- The user pulls, steers and parks a garden cart by this piece.
- Datum: the cross bolt on which it swings up and down, 241 mm above the ground.
- It starts on the flat steel web of a clevis, 26 mm from the bolt.
- A slit rubber sleeve goes on where the hand pulls: 130 mm long, 16.2 mm bore, 25 mm outside.
- Pull: 300 N along the handle.
- When a front wheel meets a kerb, the hand must also hold 56 N·m about a vertical axis 244 mm beyond the bolt, on the cart's side.
- No permanent set at 1.5 times these loads.
- Standing upright, it may reach 1,100 mm above the ground.
- Outdoors all year. 30,000 a year, on a bender with one radius.

The sleeve's bore sets the tube at 16 mm. The grip's centre line is 720 mm from the bolt: upright, it reaches 241 + 720 + 12.5 = 974 mm.

The kerb case settles the material. The hand pushes sideways with 56/0.964 = 58 N, which bends the root by 41 N·m. With a 1.5 mm wall that is 179 MPa, or 268 MPa at 1.5 times. S235 would yield; S355 holds.

The end is a closed triangular loop with a 130 mm straight for the sleeve. Both sides then share the pull, which an open hook would put through one corner.

All bends have a 40 mm radius. The tube's end is notched to fit the first bend. The bender leaves the last bend open; the welding jig presses the loop shut, and a weld round the notch closes it.

The model, in FreeCAD:

```python
"""Handle. The bender leaves the last bend open by so many degrees; the welding jig presses the loop shut."""

from math import asin, cos, degrees, radians, sin, tan
import FreeCAD as App
import Part
from FreeCAD import Vector

CLEVIS_WEB = 26
HANDLE_D, HANDLE_T, HANDLE_L, HANDLE_R, HANDLE_ANGLE = 16, 1.5, 720, 40, 55
COPE_D, COPE_BACK = 16.5, 5  # the loop's end is notched to fit the first bend, and ends so far short of its centre line
GRIP_L = 130


def handle_runs():
    """The straights of the handle: shaft, first side, grip and last side, and the skew at which this meets the first bend."""
    a, r = radians(HANDLE_ANGLE), HANDLE_R
    small, large = r * tan(a / 2), r * tan((radians(90) + a) / 2)
    corner = GRIP_L / 2 + large
    side = corner / sin(a)
    skew = asin(cos(a) - small / r * sin(a))
    short = r * cos(skew) + COPE_BACK - small * cos(a) - r * sin(a)
    return HANDLE_L - CLEVIS_WEB - corner / tan(a) - small, side - small - large, GRIP_L, side - large - short, degrees(skew)


def direction(angle):
    """The unit vector at so many degrees from +x."""
    return Vector(cos(radians(angle)), sin(radians(angle)), 0)


def handle_path(open_by):
    """The centre line up to the last straight, that straight's start, heading and length, and the notch in its end (z along the notch)."""
    shaft, first, grip, last, skew = handle_runs()
    edges = []
    point = Vector(-CLEVIS_WEB, 0, 0)
    heading = 180
    for length, angle in ((shaft, HANDLE_ANGLE), (first, -90 - HANDLE_ANGLE), (grip, open_by - 90 - HANDLE_ANGLE)):
        bend = point + direction(heading) * length
        middle = bend + direction(heading + angle / 4) * (2 * HANDLE_R * sin(radians(abs(angle) / 4)))
        end = bend + direction(heading + angle / 2) * (2 * HANDLE_R * sin(radians(abs(angle) / 2)))
        edges += [Part.LineSegment(point, bend).toShape(), Part.Arc(bend, middle, end).toShape()]
        point = end
        heading += angle
    length = last + HANDLE_R * radians(open_by)
    notch = point + direction(heading) * (length + COPE_BACK)
    cope = App.Placement(notch, App.Rotation(Vector(0, 0, 1), direction(heading + 90 - skew)))
    return Part.Wire(edges), point, heading, length, cope


def sweep(path, radius):
    """A round bar along the path."""
    profile = Part.Wire(Part.makeCircle(radius, Vector(-CLEVIS_WEB, 0, 0), Vector(-1, 0, 0)))
    return path.makePipeShell([profile], True, False)


open_by = 0

path, tail_start, heading, tail_length, cope = handle_path(open_by)

notch = Part.makeCylinder(COPE_D / 2, 2 * HANDLE_D, Vector(0, 0, -HANDLE_D)).transformed(cope.toMatrix())
tail = (
    Part.makeCylinder(HANDLE_D / 2, tail_length, tail_start, direction(heading))
    .cut(Part.makeCylinder(HANDLE_D / 2 - HANDLE_T, tail_length, tail_start, direction(heading)))
    .cut(notch)
)

handle = sweep(path, HANDLE_D / 2).cut(sweep(path, HANDLE_D / 2 - HANDLE_T)).fuse(tail).removeSplitter()

result = handle
Part.show(result)
```
